Where a robot's cables pass through a turning steel tube, the tube's mouths would chafe them. Each mouth needs a lining.

- Tube bore: 42 mm; the mouth's end face is the datum.
- Cable bundle: 34 mm across, greased, twisting up to 170° either way and bending away outside the mouth.
- At one end the tube is 46 mm outside, and a 50 mm shaft seal must pass over the fitted lining.
- At the other end, screw heads leave a free circle of 53 mm.
- The lining must stay in place without loose fasteners and come out for replacement.

Two per robot, 800 a year.

Greased cable jackets need a smooth surface softer than steel, and acetal gives one at low friction. At 800 a year the bush is turned from tube; a mould is not needed.

The spigot is 42.15 mm, so 0.15 mm of interference holds it in the bore over 22 mm. A 38 mm bore leaves 2 mm all round the bundle and a wall of about 2 mm.

Outside the tube the cables bend, so the mouth opens from 38 to 43 mm over 8 mm. The inner end opens to 40 mm, which leaves a step of only about 1 mm to the tube's bore. The flange is 4 mm thick and 46 mm across: it stops the bush at the tube's face, yet the shaft seal still passes over it.

The part in CadQuery (millimetres):

```python
"""Harness bush."""

import cadquery as cq

BREAK = 0.5  # chamfer of turned edges
PRESS = 0.05
HARNESS_TUBE = 50
TUBE_BORE = HARNESS_TUBE - 8
SEAL_CONE = 4


def broken(before, corner, after, chamfer=BREAK):
    """The two ends of the chamfer at a corner of the half section."""
    tip = cq.Vector(*corner)
    return [(tip + (cq.Vector(*p) - tip).normalized() * chamfer).toTuple()[:2] for p in (before, after)]


# corners of the half section: (radius, level)
outer_end = ((TUBE_BORE + 3 * PRESS) / 2, -22)
shoulder = (outer_end[0], 0)
rim_low = ((HARNESS_TUBE - SEAL_CONE) / 2, 0)
rim_top = (rim_low[0], 4)
mouth_top = ((TUBE_BORE + 1) / 2, 4)
mouth_low = ((TUBE_BORE - 4) / 2, -4)
lead_top = (mouth_low[0], -18)
inner_end = ((TUBE_BORE - 2) / 2, -22)

end_break = (outer_end[0] - inner_end[0]) / 3  # the end face is too narrow for the full chamfer

profile = [
    *broken(inner_end, outer_end, shoulder, end_break),
    shoulder,
    *broken(shoulder, rim_low, rim_top),
    *broken(rim_low, rim_top, mouth_top),
    *broken(rim_top, mouth_top, mouth_low),
    mouth_low,
    lead_top,
    *broken(lead_top, inner_end, outer_end, end_break),
]

# one in each end of the tube
result = cq.Workplane("XZ").polyline(profile).close().revolve(360, (0, 0, 0), (0, 1, 0))
```
